- Carries one motor of a folding quadcopter and turns about a vertical pivot; to fold, it swings 110° anticlockwise seen from above.
- Datum: pivot axis; x toward the motor, z up from the underside of the cover that closes the arm from below (z 0 to 1).
- Above: fixed plate, z 6.85 to 8.65, with a 7.1 mm bore for the pivot. Around the hub: a 13.6 mm socket. The upper shell's edge, at z 7, also lies over the root, out to x 20 when folded.
- Stops: open, a block on the −y flank at x 5.2 to 8; folded, a wall on the +y flank at x 5 to 18.
- Cover: 8.5 mm spigot into the hub up to z 2.8; 1.4 mm screws from below at (27, 0.9), (61, 0.9), (80, ±6.1), meeting the arm at z 2.2. It also carries the lower journal, below z 0, and beside the motor a landing leg with its foot at x 92.
- Motor: x 76.5, seat z 4.1, three M1.6 holes on a 12 mm circle, first on +x; 18 mm bell from 3.9 above the seat. Its base has three lobes, one at each hole, and is open between them.
- Sprung cam, nose radius 1.2, 19 to 30 N, tip 5.45 from the pivot at home: at −86.5° with the arm open, 163.4° folded. It must draw the arm home.
- Five wires run from motor (three of 0.8 mm) and lamp (two of 0.5 mm) up through the pivot. Lamp board: x 41 to 53, top z 3.
- Load: 15 N upward at x 92. Need: 100,000 a year.

The landing load sets the section. Just outside the hub, 15 N at 87 mm give 1,305 N mm. A downward-open channel with 1.1 mm walls has about 16.5 mm³ there, so it sees 80 MPa without help from the cover. That calls for glass-filled nylon, and the open channel moulds without slides.

The roof is 7.5 mm high but steps down to 6.7 at the root, 0.15 mm under the fixed plate. A 7 mm journal rises through that plate, bored 4.8 mm for the wires.

The hub is 13 mm across with two notches, one for each end of travel. Each has a 25° ramp, on which the cam pulls the arm toward its stop.

Screw bosses stand 0.9 mm off centre, which leaves a lane of about 3 mm for three wires side by side. Two thin posts hold the lamp board down. The motor sits on a 1.1 mm floor in a cup with 0.3 mm round the bell.

The model, in CadQuery:

```python
"""Front left arm."""

import cadquery as cq
from math import cos, exp, hypot, radians, sin, sqrt, tan

THIN = 1.0  # the cover's thickness; the arm begins at this height
DRAFT = 1.0
RIB_DRAFT = 0.6
SHUT_OFF = 3.0
SMALL_PILOT = 1.1
SMALL_BOSS = 3.0
SMALL_LENGTH = 5
OPENED, FOLDED, DETENT = 23.5, -86.6, 110
ARM_L, ARM_W, ARM_H, ROOT_H = 76.5, 9.8, 7.5, 6.7
ARM_WALL, ARM_DRAFT, ARM_EDGE = 1.1, 1.5, 0.6
STEP_FOOT, STEP_TOP = (15.3, 20), (15.7, 23)  # the slanted step: where it meets the far edge and the edge that folds in
BEVEL_W = 1.4  # along the edge that folds in, from the step to the cup
HUB_D, HUB_ROOM, JOURNAL_D, JOURNAL_BORE = 13, 8.6, 7, 4.8
CUP_D, CUP_H, CUP_BORE, CUP_FLOOR, CUP_BLEND = 21.2, 9.5, 19, 3, 3
MOTOR_Z = CUP_FLOOR + ARM_WALL
ARM_SCREWS, ARM_BOSS_Y, ARM_SEAT = (27, 61), 0.9, 1.2
LAMP_X = 47
LAMP_T = 0.8
LAMP_Z = 2.2
LAMP_POSTS = (-1, 4)
LEG_SCREW_R, LEG_SCREW_ANGLE = 7, 60  # two screws beside the leg, between the lobes of the motor's base
LEG_SCREWS = [(ARM_L + LEG_SCREW_R * cos(radians(a)), LEG_SCREW_R * sin(radians(a))) for a in (LEG_SCREW_ANGLE, -LEG_SCREW_ANGLE)]
END_PLAY = 0.15
PLATE_Z = ROOT_H + END_PLAY
PLATE_T = 1.8
NOTCH_R, RAMP_ANGLE, RAMP_SPAN = 5.25, 25, (-4, 10, 24)  # the notch's floor; the ramp's slope, and its start, middle and end in degrees from home
CAM_TIP = 5.45
NOSE_R = 1.2
NOSE_ANGLE = 100
BASE_CIRCLE = 12


def discs(spots, d, z):
    return cq.Workplane("XY", origin=(0, 0, z)).pushPoints(spots).circle(d / 2)


def bar(x0, x1, half, z):
    """A rectangle from x0 to x1, half to each side of the arm's axis."""
    return cq.Workplane("XY", origin=((x0 + x1) / 2, 0, z)).rect(x1 - x0, 2 * half)


def arm_plan(z):
    half = ARM_W / 2
    hub_x = sqrt((HUB_D / 2) ** 2 - half**2)
    # the blend's centre, and where the blend meets the cup
    blend_y = half + CUP_BLEND
    reach = CUP_D / 2 + CUP_BLEND
    blend_x = ARM_L - sqrt(reach**2 - blend_y**2)
    share = CUP_D / 2 / reach
    cup_x, cup_y = ARM_L + (blend_x - ARM_L) * share, blend_y * share
    # the middle of the blend's arc
    dx, dy = (cup_x - blend_x) / CUP_BLEND, (cup_y - blend_y) / CUP_BLEND - 1
    mid_x = blend_x + CUP_BLEND * dx / hypot(dx, dy)
    mid_y = blend_y + CUP_BLEND * dy / hypot(dx, dy)
    return (
        cq.Workplane("XY", origin=(0, 0, z))
        .moveTo(hub_x, -half)
        .lineTo(blend_x, -half)
        .threePointArc((mid_x, -mid_y), (cup_x, -cup_y))
        .threePointArc((ARM_L + CUP_D / 2, 0), (cup_x, cup_y))
        .threePointArc((mid_x, mid_y), (blend_x, half))
        .lineTo(hub_x, half)
        .threePointArc((-HUB_D / 2, 0), (hub_x, -half))
        .close()
    )


def arm_channel():
    """The room under an arm's roof, out into the motor cup."""
    half = ARM_W / 2 - ARM_WALL
    height = ROOT_H - ARM_WALL - THIN
    top = half - height * tan(radians(SHUT_OFF))
    low = bar(0, ARM_L - CUP_D / 2 + 2.2, half, THIN).extrude(height, taper=SHUT_OFF)
    high = bar(STEP_TOP[1] + 1, ARM_L - CUP_D / 2 - 1, top, ROOT_H - ARM_WALL).extrude(ARM_H - ROOT_H, taper=SHUT_OFF)
    return low.union(high)


def detent_notch():
    """A notch in the hub, with the cam at home on +x. The ramp is a spiral that rises toward -y."""
    slope = radians(RAMP_ANGLE)
    ramp = []
    for turn in map(radians, RAMP_SPAN):
        centre = (CAM_TIP + NOSE_R) * exp(turn * tan(slope))  # of the cam's nose
        ramp.append((centre * cos(turn) - NOSE_R * cos(turn - slope), -(centre * sin(turn) - NOSE_R * sin(turn - slope))))
    return (
        cq.Workplane("XY", origin=(0, 0, THIN))
        .moveTo(*ramp[0])
        .threePointArc(ramp[1], ramp[2])
        .lineTo(NOTCH_R + 3, -3)
        .lineTo(NOTCH_R + 3, 0.7 + 3 * tan(radians(NOSE_ANGLE / 2)))
        .lineTo(NOTCH_R, 0.7)
        .close()
        .extrude(ROOT_H, taper=-RIB_DRAFT)
    )


def step_outline(far, near):
    run = (near - far) * 0.37
    return [(-12, -8), (far - run, -8), (near + run, 8), (-12, 8)]


boss_z, motor = ARM_SEAT + THIN, [(ARM_L, 0)]
arm_spots = [(x, ARM_BOSS_Y) for x in ARM_SCREWS]

# the step down to the root
root = (
    cq.Workplane("XY", origin=(0, 0, ROOT_H))
    .polyline(step_outline(*STEP_FOOT))
    .close()
    .workplane(offset=ARM_H + 0.05 - ROOT_H)
    .polyline(step_outline(*STEP_TOP))
    .close()
    .loft(ruled=True)
)

lamp_spots = [(LAMP_X + d, ARM_BOSS_Y) for d in LAMP_POSTS]
room = (
    arm_channel()
    .union(discs([(0, 0)], HUB_ROOM, THIN).extrude(ROOT_H - ARM_WALL - THIN, taper=DRAFT))
    .union(discs(motor, CUP_BORE, THIN).extrude(CUP_FLOOR - THIN, taper=DRAFT))
    .cut(discs(arm_spots, SMALL_BOSS, boss_z).extrude(ARM_H, taper=-DRAFT))
    .cut(discs(lamp_spots, 1.4, LAMP_Z + LAMP_T + 0.05).extrude(ARM_H, taper=-DRAFT))  # hold the lamp down
)

edge = ARM_W / 2 - (ARM_H - THIN) * tan(radians(ARM_DRAFT))
bevel = (
    cq.Workplane("YZ", origin=(STEP_FOOT[0], 0, 0))
    .polyline([(edge - BEVEL_W, ARM_H), (edge + BEVEL_W, ARM_H - 2 * (ARM_H - ROOT_H - 0.05)), (edge + BEVEL_W, ARM_H)])
    .close()
    .extrude(ARM_L - CUP_D / 2 + 1.5 - STEP_FOOT[0])
)

part = (
    arm_plan(THIN)
    .extrude(ARM_H - THIN, taper=ARM_DRAFT)
    .faces(">Z")
    .edges()
    .chamfer(ARM_EDGE)
    .cut(root)
    .cut(bevel)
    .union(discs([(0, 0)], JOURNAL_D, ROOT_H).extrude(PLATE_Z + PLATE_T - ROOT_H))
    .faces(">Z")
    .edges()
    .chamfer(0.3)
    .union(discs(motor, CUP_D, THIN).extrude(CUP_H - THIN, taper=ARM_DRAFT))
)

notch = detent_notch()
part = part.cut(notch.rotate((0, 0, 0), (0, 0, 1), OPENED - DETENT))
part = part.cut(notch.mirror("XZ").rotate((0, 0, 0), (0, 0, 1), FOLDED - DETENT))

pilot = SMALL_LENGTH - THIN + 0.5
result = (
    part.cut(room)
    .cut(discs(motor, CUP_BORE - 0.4, MOTOR_Z).extrude(CUP_H, taper=-RIB_DRAFT))
    .union(discs(LEG_SCREWS, SMALL_BOSS, boss_z).extrude(pilot))
    .cut(discs([(0, 0)], JOURNAL_BORE, ROOT_H - ARM_WALL).extrude(4))
    .cut(discs(arm_spots + LEG_SCREWS, SMALL_PILOT, boss_z).extrude(pilot))
    .cut(cq.Workplane("XY", origin=(ARM_L, 0, CUP_FLOOR)).polarArray(BASE_CIRCLE / 2, 0, 360, 3).circle(0.95).extrude(ARM_WALL))
    .cut(discs(motor, 4.4, CUP_FLOOR).extrude(ARM_WALL))
)
```
